A welding robot's forearm rolls ±150° on this shaft, which joins drive to forearm while the torch hose enters from the side. Datum: the drive's output face, z forward, in mm; angles from the left, 90° on top.
- Drive: 40 spigot, 2 high; six M5 on 27, from 0°; greased through its middle.
- Bearing, 85 bore, at z 118–131; seal lip at 136–145. The shaft goes in through a 110 bore.
- Forearm: 85 recess at z 146–149; six M6 on 69, from 0°; 6 mm dowel at 90°.
- Hose: 22 diameter, from above at 50°, crossing 78 above the axis at z 16, then R150 into a 50 tube that starts at z 89.
- Four 4 mm leads cross at 270°, from radius 43 to 34, apart from the hose.
- Lead drum behind: three M3 on 74, at 110°, 230°, 350°.
- Moment at the bearing 180 N m, torque 56 N m.
- 200 a year.

The hose has to cross the shaft's own axis, so the shaft becomes a crank: a disc on the drive, a hollow journal in front, and one web between them, at the bottom when the axis is at zero.

The web is a wedge whose flanks lie 30° from its middle. At 150° either way, one flank is parallel to the hose and 12 mm from the axis, which clears the 11 mm radius by 1 mm. A funnel on the journal leads the hose in and braces the web.

About half the bearing's moment reaches the web: 86,000 × 16 / 20,600 = 67 MPa. The web is twisted too, most when it stands sideways: by the torque, 56 N m, and by the side force between this bearing and the drive's own, 180,000 / 132 = 1,360 N, which passes 44 mm from the web's middle and adds 60 N m. Taken as a triangle with 34.6 mm sides, the web sees 20 × 116,000 / 34.6³ = 56 MPa of shear, or about 60 with the leads' hole. Together that makes √(67² + 3 × 60²) = 124 MPa. Ductile iron endures about 150 MPa, so the web holds, with a fifth in hand. It also casts to this shape, with a core round the web and through the funnel; seats and holes are machined.

The disc is 108 mm across to pass the 110 mm bore. The leads run in 11 mm holes inside web and journal, with 4 mm of iron left at the web's sides.

The model, in FreeCAD:

```python
"""Roll shaft. Z runs forward along its axis, with the drive's output face at z = 69, not 0; X points left and Y up."""

import math

import FreeCAD as App
import Part
from FreeCAD import Vector

LEAD_IN = 0.6
SLIP = 0.04
BEARING_FIT = 0.01
PITCH = {3: 0.5, 4: 0.7, 5: 0.8, 6: 1.0, 8: 1.25, 10: 1.5, 12: 1.75, 16: 2.0, 20: 2.5}
TAP_DRILL = {3: 2.5, 4: 3.3, 5: 4.2, 6: 5.0, 8: 6.8, 10: 8.5, 12: 10.2, 16: 14.0, 20: 17.5}
CLEARANCE = {3: 3.4, 4: 4.5, 5: 5.5, 6: 6.6, 8: 9, 10: 11, 12: 13.5, 16: 18}
DRILL_POINT = 140

FORWARD, BACK = Vector(0, 0, 1), Vector(0, 0, -1)


def ring(circle, count, z, start=0):
    angles = [math.radians(start + 360 * k / count) for k in range(count)]
    return [Vector(circle / 2 * math.cos(a), circle / 2 * math.sin(a), z) for a in angles]


CLOCK_DOWEL = (6, 12)

GREASE_PORT = 8
WAVE_OUT_D = 40
WAVE_OUT = 25
WAVE_SPIGOT = 2
BARREL_FRONT = 203
ROLL_BEARING = (85, 110, 13)
ROLL_WAVE_X = 44
RETAINER, FLOAT = 11, 1  # the drive locates the shaft along its axis; the bearing's outer ring floats at least so far either way
RETAINER_START = -2
ROLL_BEARING_X = BARREL_FRONT + RETAINER_START - FLOAT - ROLL_BEARING[2]
ROOT_X = BARREL_FRONT + RETAINER + 1
ROOT_SPIGOT = 3
ROOT_END = ROOT_X + ROOT_SPIGOT
CRANK_D, CRANK_REAR, WAIST = 108, ROLL_WAVE_X + WAVE_OUT - WAVE_SPIGOT, (83, 158)
CRANK_FACE = CRANK_REAR + WAVE_SPIGOT
TUBE_SEAT = 50.4
CRANK_FUNNEL = [(TUBE_SEAT / 2, WAIST[1]), (48, 129, 4), (60, 124)]
WEB, WEB_CORNER, WEB_FILLETS = [(0, -32), (-22, -70), (22, -70)], 4, (7, 11)  # at the disc, and at the funnel
WEB_WAY, ROOT_WAY, WAY_SLOT, WAY_WIDTH = (43, 11), (34, 11), (158, 168, ROLL_BEARING_X - 12.5), 13.2


def outline(points, radius, normal):
    """A face around circles of one radius at these points, which run counterclockwise about the normal."""
    ways = [(b - a).normalize() for a, b in zip(points, points[1:] + points[:1])]
    edges = []
    for k, way in enumerate(ways):
        a, b = points[k], points[(k + 1) % len(points)]
        following = ways[(k + 1) % len(ways)]
        out = way.cross(normal) * radius
        middle = b + (way - following).normalize() * radius
        edges.append(Part.LineSegment(a + out, b + out).toShape())
        edges.append(Part.Arc(b + out, middle, b + following.cross(normal) * radius).toShape())
    return Part.Face(Part.Wire(edges))


def spun(profile, at=Vector(0, 0, 0), way=FORWARD):
    """A profile of (radius, distance along the axis), revolved about the axis."""
    points = [at + Vector(0, r, 0) + way * z for r, z in profile]
    return Part.Face(Part.makePolygon(points + points[:1])).revolve(at, way, 360)


def drill_point(d):
    return d / 2 / math.tan(math.radians(DRILL_POINT / 2))


def blind_hole(at, way, d, depth, drill, drilled):
    """A tapped or reamed hole, with the deeper drill that goes before the tap or reamer."""
    return spun([(0, 0), (d / 2, 0), (d / 2, depth), (drill / 2, depth), (drill / 2, drilled), (0, drilled + drill_point(drill))], at, way)


def tapped_hole(at, way, d, length, grip):
    depth = math.ceil(length - grip + 2 * PITCH[d])
    return blind_hole(at, way, d, depth, TAP_DRILL[d], depth + 2 * PITCH[d])


def dowel_hole(at, way, dowel=CLOCK_DOWEL, spare=1):
    """For half of a dowel, and so much to spare. This shaft's dowel is pressed in, and its other half stands out into the forearm."""
    depth = dowel[1] / 2 + spare
    return blind_hole(at, way, dowel[0], depth, dowel[0] - 0.2, depth + 1)


def roll_shaft_waist():
    """What is open between the disc and the funnel: all but the offset web and its fillets."""
    mouth, corner, rim = [Vector(0, point[0], point[1]) for point in CRANK_FUNNEL]
    radius = CRANK_FUNNEL[1][2]
    inward, outward = (mouth - corner).normalize(), (rim - corner).normalize()
    half = inward.getAngle(outward) / 2
    start = corner + inward * (radius / math.tan(half))
    end = corner + outward * (radius / math.tan(half))
    middle = corner + (inward + outward).normalize() * (radius / math.sin(half) - radius)
    sides = Part.makePolygon([end, rim, Vector(0, CRANK_D, rim.z), Vector(0, CRANK_D, WAIST[0]),
                              Vector(0, 0, WAIST[0]), Vector(0, 0, WAIST[1]), mouth, start])
    profile = Part.Wire(sides.Edges + [Part.Arc(start, middle, end).toShape()])
    waist = Part.Face(profile).revolve(Vector(0, 0, 0), FORWARD, 360)

    web = outline([Vector(x, y, WAIST[0]) for x, y in WEB], WEB_CORNER, FORWARD)
    waist = waist.cut(web.extrude(Vector(0, 0, WAIST[1] - WAIST[0])))

    halfway = (WAIST[0] + rim.z) / 2
    at_disc = [e for e in waist.Edges if e.BoundBox.YMax < -1 and e.BoundBox.ZMax < halfway]
    waist = waist.makeFillet(WEB_FILLETS[0], at_disc)
    at_funnel = [e for e in waist.Edges if e.BoundBox.YMax < -1 and e.BoundBox.ZMin > halfway]
    return waist.makeFillet(WEB_FILLETS[1], at_funnel)


crank, shoulder = CRANK_D / 2, ROLL_BEARING[0] / 2 + 3
journal, spigot = (ROLL_BEARING[0] + BEARING_FIT) / 2, (ROLL_BEARING[0] - SLIP) / 2
outside = spun([
    (crank - LEAD_IN, CRANK_REAR), (crank, CRANK_REAR + LEAD_IN),
    (crank, ROLL_BEARING_X - 4 - LEAD_IN), (crank - LEAD_IN, ROLL_BEARING_X - 4),
    (shoulder, ROLL_BEARING_X - 4), (shoulder, ROLL_BEARING_X - LEAD_IN), (shoulder - LEAD_IN, ROLL_BEARING_X),
    (journal, ROLL_BEARING_X), (journal, ROOT_X - 1),
    (spigot, ROOT_X - 1), (spigot, ROOT_END - LEAD_IN), (spigot - LEAD_IN, ROOT_END),
    (TUBE_SEAT / 2 + LEAD_IN, ROOT_END), (TUBE_SEAT / 2, ROOT_END - LEAD_IN), (TUBE_SEAT / 2, WAIST[1] - 2),
    (0, WAIST[1] - 2), (0, CRANK_FACE),
    (WAVE_OUT_D / 2, CRANK_FACE), (WAVE_OUT_D / 2, CRANK_REAR + LEAD_IN), (WAVE_OUT_D / 2 + LEAD_IN, CRANK_REAR),
])

# crank screws and grease port
cuts = [Part.makeCylinder(CLEARANCE[5] / 2, WAIST[0] - CRANK_FACE, p) for p in ring(27, 6, CRANK_FACE)]
cuts.append(Part.makeCylinder(GREASE_PORT / 2, WAIST[0] - CRANK_FACE, Vector(0, 0, CRANK_FACE)))

# root screws and dowel
cuts += [tapped_hole(p, BACK, 6, 35, 23) for p in ring(69, 6, ROOT_END)]
cuts += [dowel_hole(p, BACK, spare=0) for p in ring(69, 1, ROOT_END, 90)]
cuts.append(Part.makeCylinder(20, 2, Vector(0, 0, WAIST[0] - 2)))

# ways through the web and the root, and the slot that joins them
cuts.append(Part.makeCylinder(WEB_WAY[1] / 2, WAY_SLOT[0] - CRANK_REAR, Vector(0, -WEB_WAY[0], CRANK_REAR)))
cuts.append(Part.makeCylinder(ROOT_WAY[1] / 2, ROOT_END - WAY_SLOT[2], Vector(0, -ROOT_WAY[0], WAY_SLOT[2])))
for start, (radius, d) in ((WAY_SLOT[1], ROOT_WAY), (WAY_SLOT[0], WEB_WAY)):
    floor = -radius + d / 2 - 1
    slot = outline([Vector(0, floor, start), Vector(0, floor, WAY_SLOT[2])], WAY_WIDTH / 2, Vector(0, -1, 0))
    cuts.append(slot.extrude(Vector(0, -CRANK_D / 2, 0)))

# drum screws
cuts += [tapped_hole(p, FORWARD, 3, 10, 5) for p in ring(74, 3, CRANK_REAR, 110)]

piece = outside.cut(roll_shaft_waist())
for cut in cuts:
    piece = piece.cut(cut)

result = piece.removeSplitter()
Part.show(result)
```
